On the 15 mm journal of a ball screw, a pair of angular contact bearings is clamped between two of these spacers, which press on the inner rings only (land 20.4 mm across) and pass on up to 3.8 kN of thrust at 3,000 rpm. The front one stands against the screw's 20 mm shoulder, whose place can be chosen, and turns inside a fixed cap with a 21 mm bore; the rear one stands under a locknut 27 mm across, which must keep clear of a fixed land 3.4 mm thick with a 26 mm bore, directly behind the bearings. Clean-room use, 1,600 a year.

One ring serves both places if it suits the tighter limit of each. The cap's bore sets the outside: 20 mm leaves 0.5 mm all round and still covers nearly the whole inner ring. The land sets the length: at 6 mm the locknut turns 2.6 mm clear of it.

The bore has 0.03 mm of play on the journal, so the collar slides on by hand and stays central. Chamfers of 0.3 mm keep its edges off the shaft's corners. They leave a face from 15.6 to 19.4 mm, about 104 mm², and 3.8 kN on that is 37 MPa, which is little for steel.

It is turned, bored and parted off 303 bar, which cuts freely and needs no plating that could flake in a clean room. It is then faced to length, because faces out of square would tilt the bearings.

The model, in build123d:

```python
"""Collar."""

from build123d import *

UP = (0, 0, 1)
MOUTH = 0.3  # chamfer of the collar's edges, inside and out
JOURNAL_D = 15
COLLAR_D, COLLAR_L, COLLAR_PLAY = 20, 6, 0.03


def at(point, way=UP):
    """A place whose z looks along way."""
    return Location(Plane(origin=point, z_dir=way))


def rod(d, length, point, way, mode=Mode.ADD):
    """Adds or cuts a cylinder that starts at point and runs along way."""
    with Locations(at(point, way)):
        Cylinder(d / 2, length, align=(Align.CENTER, Align.CENTER, Align.MIN), mode=mode)


inner, outer = (JOURNAL_D + COLLAR_PLAY) / 2, COLLAR_D / 2
with BuildPart() as collar:
    rod(2 * outer, COLLAR_L, (0, 0, 0), UP)
    rod(2 * inner, COLLAR_L, (0, 0, 0), UP, Mode.SUBTRACT)
    chamfer(collar.edges().filter_by(GeomType.CIRCLE), MOUTH)

result = collar.part
```
